- One plain segment of a fixed, twenty-sided crushing cone. Turning arms break stones against it in wet, abrasive slurry.
- Datum: the cone's axis. The working face slopes at 45°; the middle of its outer edge is 690 mm from the axis and that of its inner edge 300 mm.
- Each neighbour along the sides is turned by 18°. The segments are joined along these seams, and a gusset backs every seam.
- A ring carries each end.
- Worst load: a stone jammed near the inner edge by a lug on the turning rotor, 348 mm from the axis, at a head torque of 289 kNm. That is 830 kN.
- 42 a year.

The outline follows from the cone: 390 of radius at 45° makes the panel 551.5 long, and an 18° share makes it 219 wide outside and 95 inside. What is left to choose is plate and face.

Flat wear plate of 450 HB can be plasma-cut and needs no rolling, which would be hard at this hardness. I make it 30 thick. With both sides welded right through and backed by gussets, a central load F bends a full-width strip to about 0.75 F / t². For 830 kN, with 28.5 left under the grooves of the working face, that is 770 MPa, still under the yield of such plate, which is above 1,000.

The working face is cross-hatched with vee grooves 1.5 deep, at 40° either way from the slope. The ends are square and the long sides bevelled, and the panel is welded to rings and neighbours, with preheat because of its hardness.

The bevel is there for the load. Square sides would close the seam at the working face, and the gusset covers its back, so the weld would stay shallow and hardly clamp. With sides that merely rest, the stress doubles to 1,530 MPa, beyond the yield of such plate, about 1,200. So I bevel both long sides by 25°, which takes 14 off each at the working face and nothing at the back. That leaves the working face 190 wide outside and 67 inside. The seam needs the same bevel on the neighbours' sides, and I ask it of their designers. It is then filled from the working face right through, down to the gusset. The load brings F / 8 = 104,000 N mm per mm of seam there. That is 690 MPa at the weld's surface, so weld metal of 500 MPa yield gives a little in such a jam, but it bears 500 · 30² / 4 = 112,500 before it yields right through. The weld is softer than the plate and wears first. With 1 worn off it still bears 500 · 29² / 4 = 105,000; beyond that it must be built up again.

CAD program (CadQuery, mm):

```python
"""Cone panel. The origin is the middle of its outer edge, not the cone's axis; the working face lies on z = 0 and the plate below it."""

from math import hypot, radians, sin, tan
import cadquery as cq

PANELS, PANEL_T, CONE_SLOPE = 20, 30, 45
PANEL_TURN = 360 / PANELS
CONE_MOUTH = (690, 200)  # radius of a panel's outer edge, and how far it lies behind the front face of the cutter head's spokes
CONE_THROAT_R = 300
PANEL_L = (CONE_MOUTH[0] - CONE_THROAT_R) / sin(radians(CONE_SLOPE))
HATCH_PITCH, HATCH_DEPTH, HATCH_VEE, HATCH_ANGLE = 30, 1.5, 120, 40
SIDE_BEVEL = 25  # an angle; it opens the seams at the working face, so that they are welded right through


def panel_half_width(down):
    return (CONE_MOUTH[0] - down * sin(radians(CONE_SLOPE))) * tan(radians(PANEL_TURN / 2))


def panel_sketch():
    """x runs down the slope from the outer edge."""
    return (
        cq.Workplane("XY")
        .polyline([(0, -panel_half_width(0)), (PANEL_L, -panel_half_width(PANEL_L)), (PANEL_L, panel_half_width(PANEL_L)), (0, panel_half_width(0))])
        .close()
    )


HATCH_STEP = HATCH_PITCH / sin(radians(HATCH_ANGLE))
HATCH_CROSSINGS = [10 + HATCH_STEP * k for k in range(-2, 13)]  # where the grooves cross the panel's middle

part = panel_sketch().extrude(-PANEL_T)

narrowing = sin(radians(CONE_SLOPE)) * tan(radians(PANEL_TURN / 2))  # of half the width, along the slope
for way in (-1, 1):  # each bevel starts from the side's back edge
    bevel = cq.Plane(
        origin=(0, way * panel_half_width(0), -PANEL_T),
        xDir=(1, -way * narrowing, 0),
        normal=(narrowing, way, hypot(1, narrowing) * tan(radians(SIDE_BEVEL))),
    )
    part = part.cut(cq.Workplane(bevel).rect(4 * PANEL_L, 4 * PANEL_L).extrude(PANEL_L))

mouth = (HATCH_DEPTH + 1) * tan(radians(HATCH_VEE / 2))
cutter = (
    cq.Workplane("YZ")
    .polyline([(0, -HATCH_DEPTH), (mouth, 1), (-mouth, 1)])
    .close()
    .extrude(panel_half_width(0) * 2, both=True)
)
for way in (-1, 1):
    groove = cutter.rotate((0, 0, 0), (0, 0, 1), way * HATCH_ANGLE).val()
    grooves = cq.Workplane("XY").pushPoints([(x, 0) for x in HATCH_CROSSINGS]).eachpoint(lambda loc: groove.moved(loc))
    part = part.cut(grooves)

result = part
```
